Inside a robot joint, in a housing bore of 107 mm, a fixed part holds two angle sensors and the end bearing of a cable tube. It rests on three M3 standoffs, 47 mm from the axis at 90, 210 and 330°; their tops are height zero. The bore ends in a slanted edge, 20.4 mm above zero at 0° and 0.4 mm below it at 180°. The bearing is 20 x 27 x 4 mm, its upper face at 6.5 mm. Both sensor boards lie at 265°, one below and one above, starting 19 mm from the axis, with M2 holes 28.5 mm out and 7 and −3 mm aside, mirrored below. A spinning collar, 33.8 mm across, ends 0.4 mm below zero. A heat block from the drive board above stands on the part, with M3 holes at x −1.8, y 33.5 and 40. Wires pass at 45, 140, 265 and 343°, outside 42 mm radius. It passes on a few watts to the housing. 1,500 per year.

The part has to centre a bearing and conduct heat, so I make it a solid plate of 6061-T6, 6 mm thick, turned and then milled.

Its rim is 106.9 mm, which leaves 0.05 mm to the housing. That centres it, and lets heat across: with the wire notches taken off, and what stands out over the housing's slanted edge, about 1,030 mm² of rim passes 0.026 × 0.00103/0.00005 = 0.5 W/K even through still air.

The bearing's seat is 3.5 mm deep, so the bearing stands 0.5 mm proud and whatever rests on its inner ring clears the plate. A lip below carries the outer ring. Under the lip a recess 1 mm deep and 35.8 mm across widens the gap to the spinning collar from 0.4 to 1.4 mm.

Four notches, 14 mm wide, open through the rim, so plugged leads are laid in from the side and not threaded. The M2 and M3 threads go right through, which is quick to tap and gives full depth.

CAD program (FreeCAD, mm):

```python
"""Large encoder plate. Its underside, the brief's height zero, lies at z = 44."""

import math
import FreeCAD as App
import Part
from FreeCAD import Vector

PLATE_FIT = 0.05  # off the radius of the encoder plate
SEAT = 0.003  # off the radius of the tube bearing's seat, K6; no bearing is tight on more than one ring


class LARGE:
    r = 57
    brake_seat = 14
    tube_bearing = 13.5
    room = 53.5
    shield = (15, 22)
    fine = 3
    track = (17, 24.5)
    set_screw = 3
    post_circle = 47
    posts = (90, 210, 330)
    post_lengths = (22, 12, 20)
    plate = 6
    notch = 42
    notch_width = 14
    ways = dict(bus=343, motor=140, encoder=265, brake=45)  # cable ways
    plugs = dict(J3=(2, 25, 90))  # x, y and turn


THIN_BEARING = 4  # width of the cable tube's bearing
HUB_RECESS = 1  # over the collar of the motor encoder's hub
HEAD_HOLES = ((9.5, 7), (9.5, -3))
SINK_AT = -3.8
SINK_SCREWS = (8.5, 15)
s = LARGE
s.plate_z = s.shield[1] + s.post_lengths[0]
s.tail = s.brake_seat - 0.3  # shaft under the encoder hub
s.tube_z = s.plate_z + s.plate + 0.5 - THIN_BEARING  # the floor of the tube bearing's seat
CLEAR = {3: 3.4}
FLIP = App.Placement(Vector(0, 0, 0), App.Rotation(Vector(1, 0, 0), 180))


def polar(angle, radius, z=0):
    turn = App.Placement(Vector(0, 0, 0), App.Rotation(Vector(0, 0, 1), angle))
    return turn * App.Placement(Vector(radius, 0, z), App.Rotation())


def corners(points):
    """An outline whose corners (a, b, c) are chamfered by c."""
    out = []
    for k, p in enumerate(points):
        if len(p) == 2:
            out.append(p)
            continue
        for q in (points[k - 1], points[(k + 1) % len(points)]):
            t = p[2] / math.dist(p[:2], q[:2])
            out.append((p[0] + t * (q[0] - p[0]), p[1] + t * (q[1] - p[1])))
    return out


def turned(points):
    """Revolves a half section (radius, z) about the Z axis."""
    outline = [Vector(x, 0, z) for x, z in corners(points)]
    half = Part.Face(Part.makePolygon(outline + outline[:1]))
    return half.revolve(Vector(0, 0, 0), Vector(0, 0, 1), 360)


def drill(d, places):
    """Cutters for through holes of diameter d."""
    return [Part.makeCylinder(d / 2, s.plate + 2, Vector(p.x, p.y, s.plate_z - 1)) for p in places]


def notches(s, angles, start):
    """Cable ways: round-ended slots from the radius start out through the rim."""
    h = s.notch_width / 2
    a, b = Vector(s.r, -h, 0), Vector(start + h, -h, 0)
    c, d = Vector(start + h, h, 0), Vector(s.r, h, 0)
    outline = Part.Wire([
        Part.LineSegment(a, b).toShape(),
        Part.Arc(b, Vector(start, 0, 0), c).toShape(),
        Part.LineSegment(c, d).toShape(),
        Part.LineSegment(d, a).toShape(),
    ])
    slot = Part.Face(outline).extrude(Vector(0, 0, s.plate + 2))
    slot.translate(Vector(0, 0, s.plate_z - 1))
    return [slot.rotated(Vector(0, 0, 0), Vector(0, 0, 1), angle) for angle in angles]


def hub_collar(s, bore):
    return bore + s.set_screw + 0.2


def encoder_plate_section(s):
    """Its rim is centred in the housing, and gives it the heat of the board."""
    a, b, rim, recess = s.plate_z, s.plate_z + s.plate, s.room - PLATE_FIT, hub_collar(s, s.tail) + 1
    return [(s.tube_bearing - 0.8, a + HUB_RECESS), (recess, a + HUB_RECESS), (recess, a), (rim, a, 0.5), (rim, b, 0.4),
            (s.tube_bearing - SEAT, b, 0.3), (s.tube_bearing - SEAT, s.tube_z), (s.tube_bearing - 0.8, s.tube_z)]


HEAT_BRIDGE = Vector(*s.plugs["J3"][:2], s.plate_z + s.plate) + Vector(SINK_AT, 0, 0)


def read_heads(s):
    """The motor's head hangs under the plate, the output's stands on it."""
    at = s.track[1] - 5.5
    return [polar(s.ways["encoder"], at, s.plate_z) * FLIP, polar(s.ways["encoder"], at, s.plate_z + s.plate)]


def encoder_plate_holes(s):
    posts = [polar(angle, s.post_circle).Base for angle in s.posts]
    heads = [head.multVec(Vector(x, y, 0)) for head in read_heads(s) for x, y in HEAD_HOLES]
    bridge = [HEAT_BRIDGE + Vector(0, y, 0) for y in SINK_SCREWS]
    return drill(CLEAR[s.fine], posts) + drill(2, heads) + drill(3, bridge)


plate = turned(encoder_plate_section(s))
# the seam of the turned rim falls in a cable way
plate.rotate(Vector(0, 0, 0), Vector(0, 0, 1), s.ways["brake"])
plate = plate.cut(notches(s, s.ways.values(), s.notch))
plate = plate.cut(encoder_plate_holes(s))

result = plate.removeSplitter()
Part.show(result)
```
